In a robot's elbow this shaft takes up to 2.2 N m at 5,850 rpm from a motor coupling to a pinion that runs in oil. Counted from the outer face of its only bearing (6800, 10 × 19 × 5 mm), the pinion with its 10 mm bore fills 5 to 21 mm, a 12 × 22 × 7 lip seal sits at 22.5 to 29.5, and the coupling's 10 mm bore reaches from 173 to 193 mm; pinion and coupling both have keyways for 3 × 3 × 10 keys. The shaft is pushed in from the bearing's side, coupling end first, through the seal that is already in place, and 2,000 are built a year.

The torque is small: on 10 mm it gives 16 × 2,200 / (π × 10³) = 11 MPa. The seal decides the shaft. At 5,850 rpm its track runs at 3.7 m/s, so I harden it by induction and grind it without lead, which would pump oil past the lip. C45 takes that hardening, and bright bar with turned ends needs little cutting.

The middle is 12 mm thick. The coupling end is 10 mm over 21 mm, so it passes the lip without touching; a ramp 3.5 mm long then lifts the lip onto its track, where a square step would cut it.

At the other end the 12 mm part makes the shoulder against which the pinion is pressed. The pinion's seat is 0.03 mm oversize, and the bearing's 0.01, so that the pinion passes over the bearing's seat with little force. Two keyseats, 3 mm wide and 10 long, take the keys.

The part in FreeCAD (millimetres):

```python
"""A4 drive shaft. The track of its lip seal is hardened and ground, after DIN 3760.
The bearing's outer face, from which the brief counts, lies at Z = 121; the coupling end points to -Z, and ends at Z = -71"""

import FreeCAD as App
import Part
from FreeCAD import Vector

EGG_FACE = 115
EGG_FLOOR = 99
A4_MOTOR_FACE = 102
PINION_SEAL_D = 12
SMALL_REACH = 30


def turned(profile):
    """A profile of (radius, height) revolved about Z, with its seam at -X."""
    points = [Vector(-r, 0, z) for r, z in profile]
    face = Part.Face(Part.makePolygon(points + points[:1]))
    return face.revolve(Vector(0, 0, 0), Vector(0, 0, 1), 360)


def stepped(steps, start, edge=0.5):
    """A shaft's profile from (diameter, end) steps, with a chamfer at each end; a third number is the length of a ramp to the next step."""
    points = [(0, start), (steps[0][0] / 2 - edge, start), (steps[0][0] / 2, start + edge)]
    for (d, end, *ramp), (after, *_) in zip(steps, steps[1:]):
        points += [(d / 2, end), (after / 2, end + sum(ramp))]
    d, end = steps[-1]
    return points + [(d / 2, end - edge), (d / 2 - edge, end), (0, end)]


def keyseat(d, width, length, at):
    """For a parallel key, DIN 6885 A."""
    depth = width + 0.5
    box = Part.makeBox(depth, width, length, Vector(d / 2 - 0.6 * width, -width / 2, at - length / 2))
    corners = [e for e in box.Edges if e.BoundBox.XLength > depth / 2]
    return box.makeFillet(width / 2 - 0.01, corners)


PRESS = 0.03
TIGHT = 0.01
KEY_L = 10
DRIVE_SHAFT_D = 10
PINION_KEY = 3
A4_GEAR_LOW = EGG_FLOOR + 2
LIP_RAMP = 3.5  # the shaft enters its seal with an end that is thinner than the lip, and lifts it on a ramp
DRIVE_SHAFT_FROM, DRIVE_SHAFT_TO = SMALL_REACH + 1 - A4_MOTOR_FACE, EGG_FACE + 6
DRIVE_SHAFT_KEYS = (A4_GEAR_LOW + 6, DRIVE_SHAFT_FROM + 9)
DRIVE_SHAFT = stepped([
    (DRIVE_SHAFT_D - TIGHT, DRIVE_SHAFT_FROM + 21, LIP_RAMP),
    (PINION_SEAL_D, A4_GEAR_LOW - 1),
    (DRIVE_SHAFT_D + PRESS, EGG_FACE - 1, 1),
    (DRIVE_SHAFT_D + TIGHT, DRIVE_SHAFT_TO),
], DRIVE_SHAFT_FROM)

result = turned(DRIVE_SHAFT)
for at in DRIVE_SHAFT_KEYS:
    result = result.cut(keyseat(DRIVE_SHAFT_D, PINION_KEY, KEY_L, at))

Part.show(result)
```
